An obstacle sensor stands on a drone's roof. Design the rear half of its head; the joint is the plane through the vertical axis. Heights are from the seat on the base, distances from the axis.

- Base: a square collar, 11.2 mm wide, rises through the head's floor. Lips on its left and right, 1.1 mm above the seat, run 3 mm to each side of the joint, reach out to 7.0 mm and must hold the head down.
- Circuit board: 19 × 19.4 mm, 1 mm thick, underside at 4.7. The head's two halves must hold it.
- Infrared emitters, 3 mm across: one looks rearward at height 9.1, two look sideways on the joint at 10.7, with tips 13.2 out.
- Receiver: 4.8 mm across, flange 5.6, underside at 12.3, top at 20.9, three leads in a row at 2 mm pitch. It must see all round, but not the emitters directly.
- Front half: two 1.4 mm screws come from it at ±5.8, height 13.2, and reach 3.2 mm past the joint.

Falls and knocks are normal. 100,000 a year.

This half has to trap loose electronics and lock onto the base without screws into it. It is moulded in ABS with 1 mm walls and drawn straight off toward the rear.

Its floor, 1 mm thick, slides under the base's lips, and a notch in it fits the collar with 0.05 mm of play. The floor rises toward the rear. If its upper face rose with it under the lips, the gap there would shrink from 0.08 mm at the joint to 0.01 mm at their ends, where a small error in moulding makes it jam. So the upper face is level, 1.0 mm above the seat, for the first 3.5 mm from the joint; that leaves a gap of 0.1 mm, and a floor at least 0.9 mm thick. The front half's designer is asked for the same level face. Once the front half is on, the head can't slide off again.

Pairs of ledges at the back wall hold the board's edge from above and below. Half holes along the joint take the side emitters, in tubes that reach 14.7 mm out, so the tips lie 1.5 mm inside and are shielded. The rear emitter has a 3.1 mm hole.

A shelf under the receiver, with its upper face at height 12.25, carries the flange and shades the receiver from the emitters below. The receiver's 4.9 mm bore stops above the shelf; if it ran on through, the emitters would shine up into the receiver, and the flange would bear on a rim only 0.35 mm wide. Each lead has its own 1 mm hole, halved by the joint, because the side emitters would see in along a single 5 mm slot. Through a hole 1 mm wide and 1 mm deep only light steeper than 45° passes, and the emitters' lowest edges lie at most 4.1 mm below a hole and at least 6.1 mm beside it, or 2.5 and 5.5 mm for the side ones, so their light comes at 34° at most. The front half's designer is asked for the same end of the bore and the same three half holes. The receiver's top stands 4.1 mm clear of the roof, so it sees all round.

Two bosses with 1.1 mm pilots take the screws, so no heads show from behind.

The model, in CadQuery:

```python
"""Turret head rear. The seat on the base lies at z = 58.5, the joint at y = 0, and the rear is toward -y."""

import math
import cadquery as cq

SIDES = (-1, 1)
THIN = 1.0  # walls and shelf
STOUT = 1.3  # ledges
DRAFT = 1.0
STEEP = 0.6
LEAD_IN = 0.3  # chamfer on bores
SMALL_PILOT = 1.1
HEAD_FLOOR = 58.5
HEAD = [  # from the head's middle: y, then the corners (x, z) from the floor up
    (0, [(9.8, HEAD_FLOOR), (11.8, 61.5), (12.4, 67), (9.6, 75.3)]),
    (8.6, [(7.4, HEAD_FLOOR + 0.2), (10.8, 61.8), (11.2, 67), (9.1, 74.6)]),
    (11, [(7.6, 61.6), (10, 62.8), (10.4, 67), (8.8, 74.3)]),
]
EYE_Z, SIDE_EYE_Z, EYE_TUBE, EYE_BORE, SIDE_EYE_X, SIDE_EYE_FROM = 67.6, 69.2, 5.0, 3.1, 14.7, 9.5
CHEEK_X, CHEEK_LONG, CHEEK_Z = 12.8, 6, (69.6, 72.8)
KNOB_D, KNOB_TOP = 4.8, 79.4
DIMPLE_X, DIMPLE_D, DIMPLE_DEEP = 3.9, 1.2, 0.4  # in the head's top, on both sides of the receiver (KNOB)
COLLAR, COLLAR_PLAY = 5.6, 0.05  # half width of the square collar that locates the head on the base
FLOOR_LEVEL = (7.5, 3.5)  # half width, and length from the joint, of the floor's level part under the base's lips
HEAD_SCREW, HEAD_BOSS = (5.8, 71.7), 3.8
TURRET_BOARD_Z = 63.2
BOARD = 1.0
LEDGE_X, LEDGE_Y = (3.5, 7.5), 8.4
LEAD = 0.5
KNOB_LONG = 8.6
KNOB_PITCH = 2.0


def lean(high, draft=DRAFT):
    return abs(high) * math.tan(math.radians(draft))


def both_sides(half):
    """A closed outline from its right half."""
    return [*half, *((-p[0], *p[1:]) for p in reversed(half))]


def oblong(x0, x1, y0, y1, r=0):
    return [(x0, y0, r), (x1, y0, r), (x1, y1, r), (x0, y1, r)]


def corners(points):
    """Each corner of an outline, with the ways to its neighbours and its radius."""
    spots = [cq.Vector(*p[:2]) for p in points]
    for k, here in enumerate(spots):
        yield here, (spots[k - 1] - here).normalized(), (spots[(k + 1) % len(spots)] - here).normalized(), (*points[k], 0)[2]


def inset(points, by):
    """An anticlockwise outline with every side moved inward."""
    moved = []
    for here, back, on, r in corners(points):
        left, right = cq.Vector(back.y, -back.x), cq.Vector(-on.y, on.x)
        spot = here + (left + right) * (by / (1 + left.dot(right)))
        moved.append((spot.x, spot.y, r and max(r - math.copysign(1, on.cross(back).z) * by, 0.3)))
    return moved


def outline(points, at=0):
    """A wire of straight sides and round corners in (x, z), at a distance toward -y."""
    runs = []
    for here, back, on, r in corners(points):
        half = back.getAngle(on) / 2
        reach = r / math.tan(half)
        runs.append((here + back * reach, here + (back + on).normalized() * (r / math.sin(half) - r), here + on * reach))
    last = runs[-1][2]
    wire = cq.Workplane("XZ").workplane(offset=at).moveTo(last.x, last.y)
    for start, middle, end in runs:
        wire = wire.lineTo(start.x, start.y)
        if (start - end).Length > 1e-6:
            wire = wire.threePointArc((middle.x, middle.y), (end.x, end.y))
    return wire.close().val()


def pad(points, start, end, draft=DRAFT):
    """Extrudes an outline from start to end; it narrows by the draft on its way."""
    wires = [outline(points, start), outline(inset(points, lean(end - start, draft)), end)]
    return cq.Workplane(obj=cq.Solid.makeLoft(wires, True))


def bosses(spots, d, start, end, draft=DRAFT):
    """Round bosses, d across at start and narrower by the draft at end."""
    high = end - start
    cone = cq.Solid.makeCone(d / 2, d / 2 - lean(high, draft), high)
    return cq.Workplane("XZ").workplane(offset=start).pushPoints(spots).eachpoint(lambda loc: cone.moved(loc), True)


def pair(spot):
    return [(side * spot[0], spot[1]) for side in SIDES]


def head_skin(wall=0):
    """The rear half of the turret's head, about the turret's axis."""
    rows = [(-wall, HEAD[0][1], wall), (HEAD[1][0] - wall / 2, HEAD[1][1], wall), (HEAD[2][0] - wall, HEAD[2][1], wall * 0.75)]
    wires = [outline(inset(both_sides([(x, z, 1.2) for x, z in half]), by), y) for y, half, by in rows]
    return cq.Workplane(obj=cq.Solid.makeLoft(wires, True))


def head_openings(body):
    """The half holes along the seam of the head."""
    for side in SIDES:
        body = body.cut(
            cq.Workplane("YZ")
            .workplane(offset=side * SIDE_EYE_FROM)
            .moveTo(0, SIDE_EYE_Z)
            .circle(EYE_BORE / 2)
            .extrude(side * (SIDE_EYE_X + 0.5 - SIDE_EYE_FROM))
        )
    # from the receiver's underside, clear of the shelf
    knob = cq.Workplane("XY").workplane(offset=KNOB_TOP - KNOB_LONG).circle((KNOB_D + 0.1) / 2).extrude(KNOB_LONG)
    dimple_z = HEAD[0][1][-1][1] - DIMPLE_DEEP
    dimples = (
        cq.Workplane("XY")
        .workplane(offset=dimple_z)
        .pushPoints(pair((DIMPLE_X, 0)))
        .circle(DIMPLE_D / 2)
        .extrude(KNOB_TOP - dimple_z)
    )
    half = COLLAR + COLLAR_PLAY + lean(COLLAR + 1, STEEP)
    collar = pad(oblong(-half, half, HEAD_FLOOR - 1, HEAD_FLOOR + 2), -1, COLLAR + COLLAR_PLAY, STEEP)
    return body.cut(knob).cut(dimples).cut(collar)


end, (x, z) = HEAD[2][0], HEAD_SCREW

side_eyes = (
    cq.Workplane("YZ")
    .moveTo(0, SIDE_EYE_Z - EYE_TUBE / 2)
    .threePointArc((-EYE_TUBE / 2, SIDE_EYE_Z), (0, SIDE_EYE_Z + EYE_TUBE / 2))
    .close()
    .extrude(SIDE_EYE_X, both=True)
)
half = (
    head_skin()
    .union(side_eyes)
    .union(pad(oblong(-CHEEK_X, CHEEK_X, *CHEEK_Z, 0.6), 0, CHEEK_LONG))
    .union(pad(oblong(-CHEEK_X + 0.2, CHEEK_X - 0.2, EYE_Z - 1, CHEEK_Z[0] + 0.5, 0.6), 0, CHEEK_LONG + 1.6))
    .union(bosses([(0, EYE_Z)], EYE_TUBE + 0.4, end - 0.5, end + 0.6, 10))
    .cut(head_skin(THIN))
)
# keeps the gap under the lips even
half = half.cut(
    cq.Workplane("XY").workplane(offset=HEAD_FLOOR + THIN).rect(2 * FLOOR_LEVEL[0], 2 * FLOOR_LEVEL[1]).extrude(0.2)
)

left, right, under = x - HEAD_BOSS / 2, x + HEAD_BOSS / 2, z - HEAD_BOSS / 2
inside = pad([(left, under, 1.5), (right, under, 1.5), (right, z + 5), (left, z + 5)], 0, end, -STEEP)
for low in (TURRET_BOARD_Z - STOUT - 0.05, TURRET_BOARD_Z + BOARD + 0.05):  # ledges under and over the board
    inside = inside.union(
        cq.Workplane("XZ")
        .workplane(offset=LEDGE_Y)
        .moveTo(sum(LEDGE_X) / 2, low + STOUT / 2)
        .rect(LEDGE_X[1] - LEDGE_X[0], STOUT)
        .extrude(end - LEDGE_Y)
    )
shelf = KNOB_TOP - KNOB_LONG - 0.05  # carries the receiver and shades it from the emitters
inside = (
    inside.mirror("YZ", union=True)
    .union(pad(oblong(-x, x, shelf - THIN, shelf), 0, end, -STEEP))
    .intersect(head_skin(THIN / 2))
)

half = head_openings(half.union(inside))
half = half.cut(cq.Workplane("XZ").workplane(offset=end - 2).moveTo(0, EYE_Z).circle(EYE_BORE / 2).extrude(3))
# one for each of the receiver's leads
half = half.cut(
    cq.Workplane("XY").workplane(offset=shelf - THIN - 0.1).rarray(KNOB_PITCH, 1, 3, 1).circle(LEAD).extrude(THIN + 0.2)
)
# screw holes with a lead-in
half = half.cut(bosses(pair(HEAD_SCREW), SMALL_PILOT, 0, 8, STEEP))
half = half.cut(bosses(pair(HEAD_SCREW), SMALL_PILOT + 2 * LEAD_IN, 0, 1.2 * LEAD_IN, 45))

result = half
```
